- Holds a vacuum capacitor of 0.7 kg and 60 mm diameter, and leads its current to the earthed floor: 22 A at 13.56 MHz.
- Datum: capacitor axis x 0, its mounting face y 0 (capacitor in front, drive behind), floor z 0; mm.
- Capacitor: axis at z 38; four M4 threads on a 36 circle at 45°; neck of 20 mm diameter, 12 long, reaches rearward.
- Two M4 posts from a wall behind: x ±32, z 56.
- Floor: M3 screws come up from below at y 11, x -30, 0 and 30.
- A thermostat with an M4 stud, 16 mm across, stands on the rear at x -32, z 20. It must feel the capacitor's earthed end.
- Warm moving air, 40 °C room.
- 200 a year.

At 13.56 MHz the current stays in a skin of about 0.03 mm, so width lowers the resistance and thickness does not. The bracket is therefore a plain L, 80 mm wide, in 2 mm 5052. Over a path of about 40 mm the resistance is 4.9e-8 x 0.04 / (0.00003 x 0.08) = 0.8 milliohm, and 22 A loses about 0.4 W.

It is laser cut with one bend. The wall is 68 mm high, enough to reach past the posts' screws. The foot is 18 mm deep and has three clinch nuts, which spread the contact over its width.

The neck passes a 22 mm hole. Capacitor and post screws have 4.5 mm holes, so the axis can be lined up before they are tightened. The thermostat screws into an M4 clinch nut in the same sheet that the capacitor is bolted to. The upper corners are rounded to 8 mm.

The part in build123d (millimetres):

```python
"""Load bracket, drawn in the coordinates of the whole box: the brief's datum lies at x 48, y 166, z 2.

LOAD is the capacitor held here; TUNE is the box's other capacitor, which this bracket does not touch.
"""

from math import cos, radians, sin
from build123d import *

SHEET = 2
FLANGE, FLANGE_HOLE = 18, 11
M4_CLEAR = 4.5
CLINCH = {3: (4.2, 6.3, 1.5), 4: (5.4, 7.9, 2), 5: (6.4, 8.7, 2)}  # thread: shank, body, height
TUNE, LOAD = (-48, 100), (48, 40)  # capacitor axes (x, z)
MOUNT_Y = 166  # drive-end face of both capacitors
CAP_NECK = 20
CAP_CIRCLE = 36
POST_X = 32
POST_Z = 18
LOAD_POSTS = [(LOAD[0] + s * POST_X, LOAD[1] + POST_Z) for s in (-1, 1)]
THERMOSTAT = (16, 22)


def polar(radius, angle, centre=(0, 0)):
    return centre[0] + radius * cos(radians(angle)), centre[1] + radius * sin(radians(angle))


LOAD_FEET = [(LOAD[0] + x, MOUNT_Y + FLANGE_HOLE) for x in (-30, 0, 30)]
TUNE_SCREWS, LOAD_SCREWS = ([polar(CAP_CIRCLE / 2, a, axis) for a in range(45, 360, 90)] for axis in (TUNE, LOAD))


def at_x(x):
    """A plane across x; its coordinates are (y, z)."""
    return Plane.YZ.offset(x)


def at_y(y):
    """A plane across y that faces the front; its coordinates are (x, z)."""
    return Plane.XZ.offset(-y)


def at_z(z):
    return Plane.XY.offset(z)


def folded(across, span, corners, thick=SHEET):
    """Sheet folded round the given outside corners, anticlockwise, over a span along the bends."""
    start, end = across(span[0]), across(span[1])
    points, here = [Vector(corner) for corner in corners], corners[0]
    with BuildPart() as sheet:
        with BuildSketch(start):
            with BuildLine():
                for before, corner, after in zip(points, points[1:], points[2:]):
                    leg = Line(here, corner + (before - corner).normalized() * 2 * thick)
                    here = corner + (after - corner).normalized() * 2 * thick
                    TangentArc(leg @ 1, here, tangent=leg % 1)
                Line(here, points[-1])
                offset(amount=thick, side=Side.LEFT)
            make_face()
        extrude(amount=span[1] - span[0], dir=end.origin - start.origin)
    return sheet.part


def punches(plane, centres, diameter, reach=SHEET):
    """Round holes through a sheet that has one face on the plane."""
    with BuildPart() as tools:
        with BuildSketch(plane), Locations(*centres):
            Circle(diameter / 2)
        extrude(amount=reach, both=True)
    return tools.part


half = POST_X + 8
with BuildPart() as bracket:
    add(folded(at_x, (LOAD[0] - half, LOAD[0] + half), [(MOUNT_Y, LOAD[1] + 30), (MOUNT_Y, SHEET), (MOUNT_Y + FLANGE, SHEET)]))
    fillet(bracket.edges().filter_by(Axis.Y).group_by(Axis.Z)[-1], 8)
    add(punches(at_y(MOUNT_Y), [LOAD], CAP_NECK + 2), mode=Mode.SUBTRACT)
    add(punches(at_y(MOUNT_Y), [THERMOSTAT], CLINCH[4][0]), mode=Mode.SUBTRACT)
    add(punches(at_y(MOUNT_Y), LOAD_SCREWS + LOAD_POSTS, M4_CLEAR), mode=Mode.SUBTRACT)
    add(punches(at_z(SHEET), LOAD_FEET, CLINCH[3][0]), mode=Mode.SUBTRACT)

result = bracket.part
```
